This turning body of a robot arm carries the shoulder drive. Datum: turning axis and bottom joint face; x forward, y left, z up; mm.
- Ring below: 374 bore, 45 deep; eighteen M12 on a 428 circle; 10 mm pin at 190° on that circle. In the bore sits the turning gearbox: 330 body up to z = −2, M12 screw heads on a 352 circle up to z = −8.
- Turning drive: 230 gear on the axis, z 28 to 50; motor standing at radius 135, 112°, face at z = 85.
- Shoulder axis at x = 250, z = 180. Gearbox seat at y = −85, body 262, thirty-two M12 on a 288 circle, 8 mm pin at radius 152, −0.6°. Its motor's face at y = −9, motor to the left.
- Both motors: pilot 130, four M10 on a 190 circle.
- Cable tube 90 and its 110 × 12 seal on the axis.
- Two arm buffers, 192 from the shoulder axis at y = −140, at −65° and 165°.
- Electronics box foot: two M10 at x = −192, y = 7 and 63, z = 75.
- Conduit holders, facing right: M10 at (−70, −230, 25), (−4, −230, 25); M8 at (−134, −100, 165), (−134, −100, 195).
- Cable holder over the tube: two M8 at radius 64, 180° and 320°, z = 96. Two earth lugs: M6 at (−105, −25, 88) and (−105, 5, 88).
- Shoulder's zeroing gauge, pointing right: M12, 192 from the shoulder axis at 100°, y = −87.
- Shoulder torque 12 kN m peak. Oil inside. 800 a year.

Gearbox and motor of the shoulder must share one axis, and the turning motor's pinion must keep 135 mm from the centre gear's axis. One casting holds all these bores, so they are machined in one piece, from four sides. Ductile iron takes the load and the many threads; a welded body would need long seams round oil rooms.

The shoulder barrel is 322 mm across. Round the 262 mm bore that leaves about 30 mm of wall for the M12 threads. At about 60 kN each, which takes class 10.9, the screws hold 32 × 60 × 0.12 × 0.144 = 33 kN m by friction, against 12. A side wall and a gusset carry the barrel's load down to the deck.

A core forms the gear room, and two more shape the barrel's sides. The turning motor's inner screw holes lie over that room, so bosses close them from below. A cast arm with a web holds the front buffer. Three M16 threads take eyebolts.

The model, in CadQuery:

```python
"""Column. The origin lies on the turning axis, 270 below the bottom joint face. A1 is the turning axis, A2 the shoulder's."""

import math
import cadquery as cq

A2_X, A2_Z = 250, 450
HERE = cq.Location((0, 0, 0))
FLIP = cq.Location((0, 0, 0), (1, 0, 0), 180)
SIDE = cq.Location((0, 0, 0), (1, 0, 0), 90)
AHEAD = cq.Location((0, 0, 0), (0, 1, 0), 90)
SHOULDER = cq.Location((A2_X, 0, A2_Z)) * SIDE  # from here on, z points to the link arm's side
LEAD_IN = 0.8
STOCK = 3
DRAFT = 1.2
PRINT = 28
SPIGOT_PLAY = 0.03
DOWELS = {6: 16, 8: 20, 10: 30}
DOWEL_PLAY = 0.03
DOWEL_GRIP = 0.02
GAUGE_REACH = 45
GAUGE_GAP = 2
GAUGE_LUG_T = 18
PITCH = {4: 0.7, 5: 0.8, 6: 1, 8: 1.25, 10: 1.5, 12: 1.75, 16: 2, 20: 2.5}
CLEAR = {4: 4.5, 5: 5.5, 6: 6.6, 8: 9, 10: 11, 12: 13.5, 16: 17.5, 20: 22}
OIL_THREAD = (16, 1.5)


class Holes:
    """Holes that go into a face, whose z points out of the work."""

    def __init__(self, face, spots, d, depth, pitch=0, blind=False):
        self.face = face
        self.spots = spots
        self.d = d
        self.depth = depth
        self.pitch = pitch
        self.blind = blind

    def places(self):
        return [self.face * at(x, y) for x, y in self.spots]


class Seat:
    """A round or ring-shaped cut from top down to floor, with a lead-in at mouth if a spigot or bearing enters it."""

    def __init__(self, face, d, floor, top, inner=0, mouth=None):
        self.face = face
        self.d = d
        self.floor = floor
        self.top = top
        self.inner = inner
        self.mouth = mouth


def polar(r, degrees):
    return r * math.cos(math.radians(degrees)), r * math.sin(math.radians(degrees))


def circle_of(r, count, first=0):
    return [polar(r, first + 360 * k / count) for k in range(count)]


def tapped(face, spots, d, depth, blind=True):
    return Holes(face, spots, d, depth, PITCH[d], blind)


def dowel_holes(face, spots, d, slides=False):
    return Holes(face, spots, d + (DOWEL_PLAY if slides else -DOWEL_GRIP), DOWELS[d] / 2 + 1, blind=True)


def gauge_thread(gauge):
    return tapped(gauge, [(0, 0)], 12, GAUGE_LUG_T, blind=False)


def at(x, y, z=0):
    return cq.Location((x, y, z))


def up(z):
    return at(0, 0, z)


def down(z):
    return up(z) * FLIP


def spin(angle):
    return cq.Location((0, 0, 0), (0, 0, 1), angle)


def tilt(angle):
    return cq.Location((0, 0, 0), (1, 0, 0), angle)


def slope(degrees):
    return math.tan(math.radians(degrees))


def on_draft(x, y, z):
    """A place on a wall that looks along y, and leans back from where it crosses the parting z = 0."""
    return at(x, y - abs(z) * slope(DRAFT), z) * tilt(math.copysign(DRAFT, z) - 90)


def oil_ports(frame, r, z, angles, depth, blind=True):
    """Threads for a filler and a drain plug in a barrel."""
    return [Holes(frame * spin(a) * at(r, 0, z) * AHEAD, [(0, 0)], OIL_THREAD[0], depth, OIL_THREAD[1], blind) for a in angles]


def oil_ducts(ports, length):
    return [Holes(port.face, port.spots, 9, length, blind=True) for port in ports]


class Motor:
    def __init__(self, pilot, spots):
        self.pilot = pilot
        self.spots = spots


MAIN = Motor(130, circle_of(95, 4, 45))
MOTOR_CORNER = 218
MOTOR_PILOT_H = 3.5


class Reducer:
    def __init__(self, body_d, back, case_spots, case_pin):
        self.body_d = body_d
        self.back = back
        self.case_spots = case_spots
        self.case_pin = case_pin  # dowel: radius, angle, diameter


R2 = Reducer(262, -27, circle_of(144, 32, 5), (152, -0.6, 8))
MOTOR_BEHIND, CRANK_ROOM = 76, 43  # from a main reducer's mounting face to its motor's, and to the floor behind its gears


def pin_hole(frame, pin, way, slides=False):
    """The hole for the diamond pin that clocks a joint, in a face that looks along the frame's z or against it; its x points away from the pilot."""
    r, angle, d = pin
    return dowel_holes(frame * spin(angle) * at(r, 0) * (HERE if way > 0 else FLIP), [(0, 0)], d, slides)


A1_DISTANCE, A1_MOTOR_AZIMUTH = 135, 112
TUBE_D = 90
SKIRT_R = 228
SKIRT_TOP = 270
SKIRT_BORE = 374
NOTCHES = 18
SKIRT_SPOTS = circle_of(214, NOTCHES)
COLUMN_PIN = (214, 190, 10)
DECK_TOP = 352
A1_MOTOR_Z = 355
COLUMN_SPIGOT = 5
COLUMN_PARTING, SPIGOT_CAST = 296, SKIRT_TOP - COLUMN_SPIGOT - STOCK
DECK = [(0, SPIGOT_CAST), (SKIRT_BORE / 2 + 3, SPIGOT_CAST), (SKIRT_BORE / 2 + 4, SKIRT_TOP - STOCK), (SKIRT_R, SKIRT_TOP - STOCK), (SKIRT_R + 0.6, COLUMN_PARTING),
        (226, 300), (210, 306), (186, 338), (140, DECK_TOP), (0, DECK_TOP)]
GEAR_ROOM = [(0, SPIGOT_CAST - PRINT), (169.8, SPIGOT_CAST - PRINT), (170.6, SPIGOT_CAST), (170, 292), (128, 328), (100, 332), (0, 332)]
MOTOR_BOSS = (14, 323.5)  # closes the A1 motor's inner screw holes from below, over the centre gear: radius, end
A2_SEAT, BARREL_R, BARREL_FAR, MOTOR_RECESS_R = 85, 161, -12, 126
WALL_Y, WALL_T, WALL_RIM, PANEL_DEPTH = 100, 42, 16, 11
WALL = [(-117, 300), (-113, 457), (-45, 515), (190, 596), (A2_X, A2_Z), (195, 300)]
WALL_PANEL = [(-113 + WALL_RIM, 372), (-113 + WALL_RIM, 450), (-37, 501), (84, 542), (56, 372)]
GUSSET, GUSSET_Y = [(78, 335), (190, 300), (A2_X, A2_Z), (104, 490)], -14  # from the wall to here
BUFFER, BUFFER_Z, BUFFER_R = (52, 36, 10, 14, 20), 140, 192  # diameter, length, its stud's, and the radius of its edge
BUFFER_ARM = [(-110, -160, 30, 16), (-30, -176, 26, 14), (40, -181, 23, 17), (70, -180, 24, 21)]  # its middle about A2, half width, half height
BUFFER_WEB = [(-66, -150), (-62, -177), (-30, -186), (62, -200), (72, -160), (50, -140)], (52, BUFFER_Z)  # ties the front buffer to the barrel: outline about A2, from and to
LINK_LUG = (BUFFER_R, 134)
FRONT_BUFFER = SHOULDER * spin(-65) * at(BUFFER_R, 0, BUFFER_Z) * tilt(-90)
REAR_BUFFER = SHOULDER * spin(165) * at(BUFFER_R, 0, BUFFER_Z) * tilt(90)
A2_GAUGE = SHOULDER * spin(100) * at(BUFFER_R, 0, LINK_LUG[1] - GAUGE_GAP - GAUGE_REACH) * FLIP
A1_MOTOR = at(*polar(A1_DISTANCE, A1_MOTOR_AZIMUTH), A1_MOTOR_Z) * spin(A1_MOTOR_AZIMUTH + 180)
A2_CASE, A2_MOTOR = SHOULDER * up(A2_SEAT), SHOULDER * up(A2_SEAT - MOTOR_BEHIND) * spin(162)
LOOP_BRACKET, LOOP_SPOTS = at(-50, -SKIRT_R - 2, 318) * SIDE, [(-20, -23), (46, -23)]
LOOP_SEAT = Seat(LOOP_BRACKET * at(12, -22), 126, 0, STOCK + 1)
REAR_PLATE, REAR_SPOTS = at(-190, -WALL_Y, 465) * SIDE, [(56, 0), (56, -30)]
BOX_BRACKET_Z = 345
BOX_BRACKET, BOX_FOOT_SPOTS = at(-222, 35, BOX_BRACKET_Z) * spin(90), [(-28, -30), (28, -30)]
SEAL_D, SEAL_H, SEAL_Z = 110, 12, 334
HOLDER_Z = 366
HOLDER_SPOTS = [polar(64, 180), polar(64, 320)]
LUG_TOP = 330
LIFTING_SPOTS = [polar(244, 212), polar(244, 148)]
LIFTING_HOLES = [tapped(up(LUG_TOP), LIFTING_SPOTS, 16, 34, blind=False), tapped(A2_CASE * up(STOCK) * on_draft(0, BARREL_R + 1, -56), [(0, 0)], 16, 28)]  # for three eyebolts
BUFFER_ARM_THREAD = tapped(SHOULDER * up(BUFFER_Z + BUFFER_ARM[1][2]), [(-20, -177)], 6, 12)  # for a user's fittings
A2_CASE_DOWEL, COLUMN_PIN_HOLE = pin_hole(A2_CASE, R2.case_pin, 1), pin_hole(up(SKIRT_TOP), COLUMN_PIN, -1, True)
WALL_HOLE = Holes(at(0, -WALL_Y + PANEL_DEPTH) * SIDE, [(-62, 444)], CLEAR[8], WALL_T - PANEL_DEPTH)
COLUMN_SEATS = [Seat(down(SKIRT_TOP), 2 * SKIRT_R + 6, 0, COLUMN_SPIGOT + STOCK, SKIRT_BORE - SPIGOT_PLAY), Seat(down(SEAL_Z), SEAL_D, -SEAL_H, 3),
                Seat(down(SEAL_Z), TUBE_D + 4, SEAL_Z - DECK_TOP - 1, -SEAL_H),
                Seat(A1_MOTOR, MOTOR_CORNER + 6, 0, STOCK), Seat(A1_MOTOR, MAIN.pilot, -MOTOR_PILOT_H - 1, 0, mouth=0),
                Seat(A2_CASE, 2 * BARREL_R + 4, 0, STOCK), Seat(A2_CASE, R2.body_d, R2.back - 2, 0, mouth=0),
                Seat(A2_MOTOR * FLIP, MOTOR_CORNER + 6, 0, STOCK), Seat(A2_MOTOR * FLIP, MAIN.pilot, CRANK_ROOM - MOTOR_BEHIND - 1, 0, mouth=0)]
SPIGOT_END = Seat(down(SKIRT_TOP - COLUMN_SPIGOT), SKIRT_BORE + 8, 0, STOCK)  # faced, 3 clear of the heads of the A1 case screws
EARTH_HOLES = tapped(up(DECK_TOP + 6), [(-105, -25), (-105, 5)], 6, 13)
A1_OIL = Holes(up(DECK_TOP), [polar(85, 15), polar(85, 205), (0, -120)], OIL_THREAD[0], 24, OIL_THREAD[1])
A2_OIL = oil_ports(SHOULDER, BARREL_R - 1, 42, (128, -58), 14)
COLUMN_HOLES = [tapped(down(SKIRT_TOP), SKIRT_SPOTS, 12, 21), tapped(A1_MOTOR, MAIN.spots, 10, 19), tapped(A2_CASE, R2.case_spots, 12, 24),
                tapped(A2_MOTOR * FLIP, MAIN.spots, 10, 19),
                tapped(LOOP_BRACKET, LOOP_SPOTS, 10, 19), tapped(REAR_PLATE, REAR_SPOTS, 8, 16), tapped(BOX_BRACKET, BOX_FOOT_SPOTS, 10, 18),
                tapped(FRONT_BUFFER, [(0, 0)], 10, 17), tapped(REAR_BUFFER, [(0, 0)], 10, 17), gauge_thread(A2_GAUGE), A1_OIL, *A2_OIL,
                *oil_ducts(A2_OIL, 62), WALL_HOLE, EARTH_HOLES, tapped(up(HOLDER_Z), HOLDER_SPOTS, 8, 16), *LIFTING_HOLES, BUFFER_ARM_THREAD]


def outline(points):
    """A sketch of a polygon."""
    return cq.Sketch().face(cq.Wire.makePolygon([cq.Vector(x, y, 0) for x, y in points], close=True))


def turned(points, rounds={}):
    """A body about z, from its section (r, z); rounds gives the radius at some of its corners, by their index."""
    section = outline(points)
    for k, radius in rounds.items():
        section = section.reset().vertices(cq.selectors.NearestToPointSelector((*points[k], 0))).fillet(radius)
    return cq.Workplane("XZ").placeSketch(section).revolve(360, (0, 0, 0), (0, 1, 0)).val()


def drafted(points, height, radius, edge=0, draft=DRAFT):
    """A slab that narrows from a polygon at z = 0 up or down to height, with rounded corners, and a round edge at its end if one is given."""
    slab = cq.Workplane("XY").placeSketch(outline(points).vertices().fillet(radius)).extrude(abs(height), taper=draft)
    if edge:
        slab = slab.faces(">Z").edges().fillet(edge)
    return (slab if height > 0 else slab.mirror("XY")).val()


def cone(r0, r1, z0, z1):
    return turned([(0, z0), (r0, z0), (r1, z1), (0, z1)])


def boss(r, z0, z1, edge=2, draft=4):
    """A drafted boss from z0 up to z1, with a round edge."""
    solid = cone(r + (z1 - z0) * slope(draft), r, z0, z1)
    return cq.Workplane(obj=solid).edges("%CIRCLE").edges(">Z").fillet(edge).val()


def parted(x, z, half):
    """A block that has these sizes at y = half and y = -half, and grows by the draft toward the parting between them."""
    grow = 2 * half * slope(DRAFT)
    return (
        cq.Workplane("XZ")
        .center(sum(x) / 2, sum(z) / 2)
        .rect(x[1] - x[0] + grow, z[1] - z[0] + grow)
        .extrude(half, taper=DRAFT)
        .mirror("XZ", (0, 0, 0), union=True)
        .val()
    )


def pad(x, y, top, corner=4):
    """A drafted block that rises from the parting z = 0."""
    corners = [(x[0], y[0]), (x[1], y[0]), (x[1], y[1]), (x[0], y[1])]
    return drafted(corners, top, corner + abs(top) * slope(DRAFT), edge=corner - 1)


def drilled_depth(holes):
    return holes.depth + (3 * holes.pitch if holes.blind else 0)


def core_size(holes):
    return round(holes.d - holes.pitch + 0.01, 1) if holes.pitch else holes.d


def hole_tools(holes):
    r, core, depth = holes.d / 2, core_size(holes) / 2, drilled_depth(holes)
    if holes.blind:
        thread_end = [(r, -holes.depth), (core, -holes.depth)] if holes.pitch else []
        end = [*thread_end, (core, -depth), (0, -depth - 0.6 * core)]
    else:
        end = [(r, -depth - 1), (0, -depth - 1)]
    tool = turned([(0, 1), (r, 1), *end])
    return cq.Compound.makeCompound([tool.moved(place) for place in holes.places()])


def drill(body, sets):
    """Cuts holes; threads are plain, and a blind hole ends in the drill's point."""
    for holes in sets:
        body = body.cut(hole_tools(holes))
    return body


def machine(body, seats):
    """Cuts faces and bores into a casting."""
    for seat in seats:
        r, top = seat.d / 2, seat.top + 0.2
        wall = [(r, top)] if seat.mouth is None else [(r, seat.mouth - LEAD_IN), (r + LEAD_IN + 0.2, seat.mouth + 0.2)]
        tool = turned([(seat.inner / 2, seat.floor), (r, seat.floor), *wall, (seat.inner / 2, wall[-1][1])])
        body = body.cut(tool.moved(seat.face))
    return body


def motor_recess(depth):
    """Room for a main motor's flange and its pinion, as cast, about the motor's face."""
    return turned([(0, -depth), (MOTOR_RECESS_R + (depth - STOCK) * slope(DRAFT), -depth), (MOTOR_RECESS_R, -STOCK), (31, -STOCK), (30, MOTOR_BEHIND - CRANK_ROOM),
                   (0, MOTOR_BEHIND - CRANK_ROOM)])


def reducer_room(reducer):
    """Room for a main reducer's spigot and crank gears, as cast, about its mounting face; with the print of its core."""
    r = reducer.body_d / 2 - STOCK
    return turned([(0, STOCK + PRINT), (r - 0.7, STOCK + PRINT), (r, STOCK), (r - 0.7, reducer.back - 4), (104, reducer.back - 8), (102, -CRANK_ROOM), (0, -CRANK_ROOM)])


def column_wall():
    parting, back = up(COLUMN_PARTING), WALL_Y - WALL_T - 3
    middle = SIDE * up(A2_SEAT + STOCK)
    return (
        cq.Workplane(obj=drafted(WALL[::-1], WALL_T, 12).moved(middle))
        .union(drafted(WALL[::-1], -WALL_T, 12).moved(middle))
        .intersect(pad((-160, 300), (-160, -back), 320).moved(parting))
        .union(pad((-151, -97), (-120, -69), 183).moved(parting))  # for the rear plate
        .cut(drafted(WALL_PANEL[::-1], -PANEL_DEPTH, 10, draft=3).moved(SIDE * up(WALL_Y)))
        .cut(cq.Workplane("XY").box(500, 200 - WALL_Y, 700, centered=False).translate((-200, -200, 0)))
    )


def column_outside():
    """The deck leaves a pattern that is parted below its dome; the sides of wall, barrel and buffer arm leave two core boxes along the A2 axis."""
    parting, back = up(COLUMN_PARTING), WALL_Y - WALL_T - 3
    column = (
        column_wall()
        .union(turned(DECK, {6: 20, 7: 40, 8: 60}))
        .union(drafted(GUSSET, -back - 10 - GUSSET_Y, 10).moved(SIDE * up(back + 10)))
        .union(parted((-92, 16), (160, SKIRT_R + 2 + STOCK), 18).moved(parting * SIDE))  # for the loop bracket
        .union(pad((-213, -161), (-14, 84), BOX_BRACKET_Z - COLUMN_PARTING).moved(parting))
        .union(pad((205, SKIRT_R + 5), (-32, 32), -16, 3).moved(parting * spin(-46)))  # for the A1 zero mark
    )
    for x, y in LIFTING_SPOTS:
        lug = pad((180, 264), (-19, 19), LUG_TOP - COLUMN_PARTING, 6)
        column = column.union(lug.moved(parting * spin(math.degrees(math.atan2(y, x)))))
    column = column.union(pad((-20, 20), (140, BARREL_R + 1), -76, 3).moved(A2_CASE * up(STOCK)))  # for an eyebolt
    for x, y in HOLDER_SPOTS:
        column = column.union(boss(10, DECK_TOP - 2, HOLDER_Z).moved(at(x, y)))
    for place in EARTH_HOLES.places():
        column = column.union(boss(9, -10, 0).moved(place))
    column = column.union(cone(86, 84, -75, STOCK).moved(A1_MOTOR))
    for x, y in MAIN.spots:
        column = column.union(cone(17, 15, COLUMN_PARTING - A1_MOTOR_Z, STOCK).moved(A1_MOTOR * at(x, y)))

    ellipses = [
        cq.Wire.makeEllipse(a, b, cq.Vector(0, 0, 0), cq.Vector(0, 0, 1), cq.Vector(1, 0, 0)).moved(SHOULDER * at(x, y, BUFFER_Z) * AHEAD)
        for x, y, a, b in BUFFER_ARM
    ]
    column = column.union(cq.Solid.makeLoft(ellipses))
    web, (web_from, web_to) = BUFFER_WEB
    column = column.union(drafted(web, web_from - web_to, 8).moved(SHOULDER * up(web_to)))
    for place in (FRONT_BUFFER, REAR_BUFFER):
        column = column.union(cone(24, BUFFER[0] / 2, -26, 0).moved(place))

    barrel = [(0, BARREL_FAR), (148, BARREL_FAR), (158, 30), (BARREL_R, A2_SEAT + STOCK), (0, A2_SEAT + STOCK)]
    return (
        column
        .union(pad((-28, 28), (-0.6, 45), 62, 3).moved(REAR_BUFFER * at(0, -60) * tilt(-90)))
        .union(pad((-45, -11), (-18, 18), 26, 5).moved(A2_GAUGE))
        .union(pad((-36, 17), (-18, 18), -GAUGE_LUG_T, 5).moved(A2_GAUGE))
        .cut(cone(BARREL_R + 5, BARREL_R + 9, STOCK, 200).moved(A2_CASE))
        .cut(cone(22, 23, STOCK, 40).moved(A2_CASE * at(*polar(BARREL_R + 5, 128))))
        .union(turned(barrel, {1: 8, 2: 80}).moved(SHOULDER))
        .cut(reducer_room(R2).moved(A2_CASE))
        .cut(motor_recess(60).moved(A2_MOTOR))
    )


def column_core():
    """The A1 gear room, on prints below it and in the holes for cable tube and pinion."""
    core = (
        cq.Workplane(obj=turned(GEAR_ROOM, {3: 15, 4: 15}))
        .union(cone(TUBE_D / 2, TUBE_D / 2 - 1.4, 320, DECK_TOP + PRINT))
        .union(cone(35, 32.5, -75, STOCK + PRINT).moved(A1_MOTOR))
    )
    for x, y in MAIN.spots:
        if x > 0:
            core = core.cut(boss(MOTOR_BOSS[0], 0, A1_MOTOR_Z - MOTOR_BOSS[1], 3, 8).moved(A1_MOTOR * at(x, y) * FLIP))
    return core


def column_casting():
    return column_outside().cut(column_core())


casting = column_casting()
seats = [*COLUMN_SEATS, SPIGOT_END, LOOP_SEAT]
holes = [*COLUMN_HOLES, A2_CASE_DOWEL, COLUMN_PIN_HOLE]

result = drill(machine(casting, seats), holes)
```
